Six motor and encoder leads rise along the waist axis of a robot and twist as it turns 165° either way. They are rated for 360° a metre. Their lower end is free from 160 mm below a seat on the turret's top; this part stands on that seat and holds the upper end. The leads are gripped by a rubber insert made for a 50 mm hole, 14 mm long. At the foot, a 5 mm flange with a 54 mm hole will be welded on, and the seat has a 54 mm pilot, 15 deep, below it. A motor's side stands 38 mm from the axis. Someone may push the top with 200 N. We build 400 robots a year.

165° at 360° a metre needs 458 mm of free lead. I allow 480, so the insert starts 320 mm above the seat and the top stands at 334.

Precision tube of 56 × 3 mm has the insert's 50 mm bore as drawn, so nothing need be bored, and it stays 10 mm off the motor. A 200 N push at the top makes 200 × 329 / 6,284 = 10 MPa just above the flange. The wall is thus set by the bore and by welding, not by strength.

The tube is sawn, and both ends are faced and chamfered so that they don't cut the rubber or the leads. The lowest 13 mm are turned to 53.7 mm: 5 pass through the flange and 8 enter the pilot. The 0.3 mm of play lets it go in after welding. The total length is 342 mm. It is powder-coated together with its flange.

CAD program (build123d, mm):

```python
"""Harness mast. It stands upright with z = 0 at its lower end, 8 mm below the seat; BASE_CEILING, TWIST_START, MAST_Z, GRIP_TOP and MAST_BOTTOM are heights above the robot's floor."""

import math
from collections import namedtuple
from build123d import *

STOCK = 3  # on machined faces of castings
LEAD = 0.5  # lead-in chamfer
PITCH = {3: 0.5, 4: 0.7, 5: 0.8, 6: 1, 8: 1.25, 10: 1.5, 12: 1.75, 16: 2}
TAP_DRILL = {3: 2.5, 4: 3.3, 5: 4.2, 6: 5, 8: 6.8, 10: 8.5, 12: 10.2, 16: 14}
Flat = namedtuple("Flat", "what plane length width stock", defaults=[2 * STOCK])
Bore = namedtuple("Bore", "what plane d depth cored fit", defaults=[0, False])
Pocket = namedtuple("Pocket", "what plane span r0 r1 depth")
Undercut = namedtuple("Undercut", "what plane d rim width")
Slit = namedtuple("Slit", "what plane start end width depth")
PORT_THREAD = 11  # a port is tapped so deep, and its tap drill runs on as the way for air or grease
Turned = namedtuple("Turned", "outside inside blends", defaults=[{}])  # steps (diameter, up to z) from z = 0; blends: the radius at a corner (r, z)
CENTRE = [(0, 0)]
Grip = namedtuple("Grip", "hole length collar leads squeeze", defaults=[0.2])  # a split rubber insert, which its hole squeezes, so much a side, onto the leads: x, y, diameter
BASE_CEILING = 146
TWIST_START, TWIST_LENGTH = BASE_CEILING - 8, 480
MAST_D, MAST_WALL, MAST_Z = 56, 3, 298  # precision steel tube; the height of its seat
MAST_PILOT, MAST_SPIGOT, MAST_PLAY = 54, 8, 0.3
MAST_FLANGE_T = 5
WAIST_LEADS = [(-7.5, 6, 9), (-0.5, 11, 6), (6.5, 7, 9), (11, -0.5, 6), (-6.5, -5.5, 12), (5.5, -7.5, 10)]  # x, y, diameter: power and encoder of J1, of J2, and of the elbow
HARNESS_GRIP = Grip(MAST_D - 2 * MAST_WALL, 14, MAST_D, WAIST_LEADS, 0.8)
GRIP_TOP, MAST_BOTTOM = TWIST_START + TWIST_LENGTH + HARNESS_GRIP.length, MAST_Z - MAST_SPIGOT
MAST_LENGTH = GRIP_TOP - MAST_BOTTOM
MAST = Turned([(MAST_PILOT - MAST_PLAY, MAST_SPIGOT + MAST_FLANGE_T), (MAST_D, MAST_LENGTH)], [(HARNESS_GRIP.hole, MAST_LENGTH)])
UP = (Align.CENTER, Align.CENTER, Align.MIN)
CUT = Mode.SUBTRACT


def spin(profile, plane=Plane.XY, mode=Mode.ADD, blends=()):
    """Revolves a profile of (radius, height) about the plane's normal; blends: (corner, radius)."""
    with BuildSketch(Plane(plane.origin, plane.x_dir, -plane.y_dir)) as half:
        Polygon(*profile, align=None)
        for corner, radius in blends:
            fillet(half.vertices().sort_by_distance(Vector(profile[corner]))[0], radius)
    revolve(half.sketch, Axis(plane.origin, plane.z_dir), mode=mode)


def round_bar(d, low, high, plane=Plane.XY, points=CENTRE, mode=Mode.ADD):
    with Locations(plane.offset(low)), Locations(*points):
        Cylinder(d / 2, high - low, align=UP, mode=mode)


def block(length, width, height, plane=Plane.XY, points=CENTRE, radius=0, taper=0, mode=Mode.ADD):
    with BuildSketch(plane) as outline:
        with Locations(*points):
            RectangleRounded(length, width, radius) if radius else Rectangle(length, width)
    extrude(outline.sketch, height, dir=plane.z_dir, taper=taper, mode=mode)


def racetrack(span, r0, r1, plane=Plane.XY):
    """The outline round two circles: r0 at the origin and r1 at x = -span."""
    sine = (r0 - r1) / span
    cosine = math.sqrt(1 - sine ** 2)
    a, b = (-r0 * sine, r0 * cosine), (-span - r1 * sine, r1 * cosine)
    with BuildSketch(plane) as outline:
        with BuildLine():
            ThreePointArc((a[0], -a[1]), (r0, 0), a)
            Line(a, b)
            ThreePointArc(b, (-span - r1, 0), (b[0], -b[1]))
            Line((b[0], -b[1]), (a[0], -a[1]))
        make_face()
    return outline.sketch


def machine(cuts):
    """Takes faces, bores, pockets and holes out of the part that is being built."""
    for cut in cuts:
        if isinstance(cut, Flat):
            block(cut.length, cut.width, cut.stock + STOCK, cut.plane, mode=CUT)
        elif isinstance(cut, Bore):
            r, lead = cut.d / 2, LEAD * cut.fit
            mouth = [(r, -lead), (r + lead, 0)] if lead else [(r, 0)]
            spin([(0, -cut.depth), (r, -cut.depth), *mouth, (0, 0)], cut.plane, CUT)
        elif isinstance(cut, Pocket):
            extrude(racetrack(cut.span, cut.r0, cut.r1, cut.plane), cut.depth, dir=-cut.plane.z_dir, mode=CUT)
        elif isinstance(cut, Undercut):
            spin([(cut.d / 2, 0), (cut.rim / 2, 0), (cut.rim / 2, -cut.width), (cut.d / 2, -cut.width)], cut.plane, CUT)
        elif isinstance(cut, Slit):
            with BuildSketch(cut.plane) as slit:
                SlotCenterPoint((Vector(cut.start) + Vector(cut.end)) / 2, cut.end, cut.width)
            extrude(slit.sketch, cut.depth, dir=-cut.plane.z_dir, mode=CUT)
        elif cut.kind == "port":
            round_bar(cut.d, -PORT_THREAD, 0, cut.plane, cut.points, CUT)
            round_bar(cut.d - cut.fine if cut.fine else TAP_DRILL[cut.d], -cut.depth, 0, cut.plane, cut.points, CUT)
        else:
            round_bar(cut.d, -cut.depth, 0, cut.plane, cut.points, CUT)
            if cut.kind == "tap":
                round_bar(TAP_DRILL[cut.d], -cut.depth - 3 * PITCH[cut.d], 0, cut.plane, cut.points, CUT)


def turned_edge(steps, way, blends):
    """One side of a turned profile, with its outer corners chamfered: way is 1 outside and -1 in a bore."""
    points, z0 = [], 0
    for k, (d, z1) in enumerate(steps):
        r = d / 2
        free0, free1 = (k == 0 or way * (d - steps[k - 1][0]) > 0), (k == len(steps) - 1 or way * (d - steps[k + 1][0]) > 0)
        points += [(r - way * LEAD, z0), (r, z0 + LEAD)] if free0 and (r, z0) not in blends else [(r, z0)]
        points += [(r, z1 - LEAD), (r - way * LEAD, z1)] if free1 and (r, z1) not in blends else [(r, z1)]
        z0 = z1
    return points


def turned_profile(piece):
    """The outside and the bore of a turned piece, each from z = 0 upward."""
    length = piece.outside[-1][1]
    bore = turned_edge(piece.inside, -1, piece.blends) or [(0, 0)]
    if bore[-1][1] < length:
        floor = [(piece.inside[-1][0] / 2, piece.inside[-1][1]), (0, piece.inside[-1][1])] if piece.inside else []
        bore = bore[:-2 if floor else None] + floor + [(0, length)]
    return turned_edge(piece.outside, 1, piece.blends), bore


piece = MAST
cuts = ()

outside, bore = turned_profile(piece)
profile = outside + bore[::-1]
with BuildPart() as part:
    spin(profile, blends=[(profile.index(corner), radius) for corner, radius in piece.blends.items()])
    machine(cuts)

result = part.part
```
